Two of these finish the poles of a desk globe, 80,000 a year, and each clamps the end of a 3 mm thick arc onto a spacer behind it. Measured inwards from the arc's outer face, which is curved to 113 mm radius and 14 mm wide, a 6.2 mm hole runs through the arc and on into the spacer to a floor at 10.9 mm; inside it, the axle's M4 × 0.7 thread runs from 11.4 mm up to its tip at 3.4 mm. A dealer must be able to undo the part with a standard metric hand key, and assembly tightens it to 1 N m. It should stand no more than 5 mm proud, with a smooth, mirror-bright look.

The axle stops 3.4 mm below the surface, and a low dome has no depth for a blind thread, so the thread goes inwards. A 6 mm sleeve, 10 mm long, reaches down the hole and engages 6.6 mm of the axle. It ends 0.9 mm above the floor, so the head does the clamping.

The dome is 9 mm across and 3.5 mm high, with a 4.5 mm flat crown. The crown holds a hexagon socket 2 mm deep and 3.08 mm across flats, which plates down to about 3.05 mm and takes a 3 mm key.

The thread is tapped 7.8 mm deep in a hole drilled 9 mm, which gives the tap room and leaves 1.5 mm of metal under the socket.

C10C wire is cold headed in two blows, the second sinking the socket, then drilled, tapped, tumbled and chromed.

CAD program (OpenSCAD, mm):

```openscad
// Cap nut. The two are tightened dry against each other, a key in each, to 1 N m.

$fn = 96;
eps = 0.01;

M4 = 4;
M4_PITCH = 0.7;
DRILL_POINT = 118;
EDGE_R = 0.3;
CAP_D = 9;
CAP_H = 3.5;
CAP_RIM = 1;
CROWN_D = 4.5;
DOME_R = 4;
SOCKET_AF = 3.08;  // in the crown, for a 3 mm ISO 2936 hexagon key; an ISO 4762 socket when plated
SOCKET_DEPTH = 2;
SLEEVE_D = 6;
SLEEVE_L = 10;  // the dome is too low for a blind thread
CAP_TAP = 7.8;  // depths
CAP_DRILL = 9;

function point_depth(d) = d / 2 / tan(DRILL_POINT / 2);

// Points on an arc about c, from angle a0 to angle a1.
function arc(c, r, a0, a1) =
    let (n = ceil($fn * abs(a1 - a0) / 360))
    [for (i = [0 : n]) let (a = a0 + (a1 - a0) * i / n) c + r * [cos(a), sin(a)]];

// Points on a clockwise arc of radius r from p to q, the short way round.
function radius_arc(p, q, r) =
    let (
        chord = q - p,
        l = norm(chord),
        c = (p + q) / 2 + sqrt(r * r - l * l / 4) * [chord[1], -chord[0]] / l,
        u = p - c,
        v = q - c
    )
    arc(c, r, atan2(u[1], u[0]), atan2(v[1], v[0]));

// A blind tapped hole, from z = 0 downward.
module tapped_hole(d, pitch, tap_depth, drill_depth) {
    core = (d - pitch) / 2;
    rotate_extrude()
        polygon([
            [0, eps],
            [0, -drill_depth - point_depth(2 * core)],
            [core, -drill_depth],
            [core, -tap_depth],
            [d / 2, -tap_depth],
            [d / 2, eps],
        ]);
}

// The dome above z = 0 and the sleeve below it.
module cap_blank() {
    rotate_extrude()
        polygon(concat(
            [[0, CAP_H]],
            radius_arc([CROWN_D / 2, CAP_H], [CAP_D / 2, CAP_RIM], DOME_R),
            [[CAP_D / 2, 0], [SLEEVE_D / 2, 0]],
            arc([SLEEVE_D / 2 - EDGE_R, -SLEEVE_L + EDGE_R], EDGE_R, 0, -90),
            [[0, -SLEEVE_L]]
        ));
}

module socket() {
    translate([0, 0, CAP_H - SOCKET_DEPTH])
        cylinder(d = SOCKET_AF / cos(30), h = SOCKET_DEPTH + eps, $fn = 6);
}

module thread() {
    translate([0, 0, -SLEEVE_L])
        rotate([180, 0, 0])
            tapped_hole(M4, M4_PITCH, CAP_TAP, CAP_DRILL);
}

difference() {
    cap_blank();
    socket();
    thread();
}
```
